Close off the ends of the hood over our panel-sweeping brush, please. Sizes are from the brush's axis, plus meaning backward and up; the glass is 50 mm below.

The hood is folded from 1.2 mm aluminium sheet and ends square. Its outer face runs from (205, 62) up to (205, 158), forward to (4, 158), down a slope to (-50, 109) and straight down to (-50, 29). The folds have an outer radius of 2.4 mm.

Just inside each end a 100 mm support wheel turns about (4, 0), and at one end there is a belt drive as well. Hands should be kept off their upper halves. The head can be set 8 mm lower as the bristles wear, and your part must still pass 30 mm above the glass. It will be knocked and rained on. Both ends are the same: 300 a year.

This is a flat plate in the hood's own material, 1.2 mm 5052, laser cut. It can then be welded to the hood's edge, ground flush and painted with it. Being flat, it fits either end.

Along the top the outline repeats the hood's outer face, with the same 2.4 mm corners, so the seam lies edge to edge with nothing to trim.

The lower edge is my choice. At the back I carry the plate down past the hood's rear wall to 2 mm below the axis, and from there the edge runs level to the front corner at (-50, -2), 31 mm below the hood's front lip. That covers the upper half of the support wheel, before and behind its axle, and most of the belt drive. It leaves 48 mm to the glass, and 40 with the head at its lowest. An edge that climbs in front, from (1, -2) to (-50, 24), would leave a low wedge of the wheel bare there. That wedge reaches 20 mm above the axle, so such a plate wouldn't keep hands off the front of the wheel's upper half. The free corners are rounded to 2 mm.

The model, in build123d:

```python
"""End cap, drawn flat: x runs backward and y up from the brush's axis, z through the sheet."""

import math
from build123d import *

X, Y, Z = Vector(1, 0, 0), Vector(0, 1, 0), Vector(0, 0, 1)
SHELL = 1.2
FRONT_U = -50
BACK_U = 205
TOP_W = 158
CHAMFER, CAP_W = (54, 49), -2  # the lower edge runs level at CAP_W, to cover the wheel's upper half
PLANES = {"x": (Plane.YZ, 1, X), "y": (Plane.XZ, -1, Y), "z": (Plane.XY, 1, Z)}


def outline(points):
    """A polygon through (u, v) or (u, v, corner radius)."""
    spots, corners = [Vector(p[0], p[1]) for p in points], []
    for k, (p, at) in enumerate(zip(points, spots)):
        if len(p) < 3 or not p[2]:
            corners.append((at, None, at))
            continue
        back, on = (spots[k - 1] - at).normalized(), (spots[(k + 1) % len(spots)] - at).normalized()
        half = math.acos(back.dot(on)) / 2
        run, crown = p[2] / math.tan(half), p[2] / math.sin(half) - p[2]
        corners.append((at + back * run, at + (back + on).normalized() * crown, at + on * run))
    edges = []
    for (start, crown, end), (following, _, _) in zip(corners, corners[1:] + corners[:1]):
        if crown is not None:
            edges.append(Edge.make_three_point_arc(start, crown, end))
        if (following - end).length > 1e-6:
            edges.append(Edge.make_line(end, following))
    return Face(Wire(edges))


def slab(axis, sketches, start, end, mode=Mode.ADD):
    """Extrudes sketches along an axis, from start to end. u, v are y, z along x; x, z along y; x, y along z."""
    plane, sign, way = PLANES[axis]
    sketches = sketches if isinstance(sketches, list) else [sketches]
    extrude([plane.offset(sign * min(start, end)) * s for s in sketches], amount=abs(end - start), dir=way, mode=mode)


HOOD_CROWN = [(BACK_U, TOP_W), (FRONT_U + CHAMFER[0], TOP_W), (FRONT_U, TOP_W - CHAMFER[1])]

with BuildPart() as p:
    slab("z", outline([(BACK_U, CAP_W, 2), *((u, w, 2 * SHELL) for u, w in HOOD_CROWN), (FRONT_U, CAP_W, 2)]), 0, SHELL)

result = p.part
```
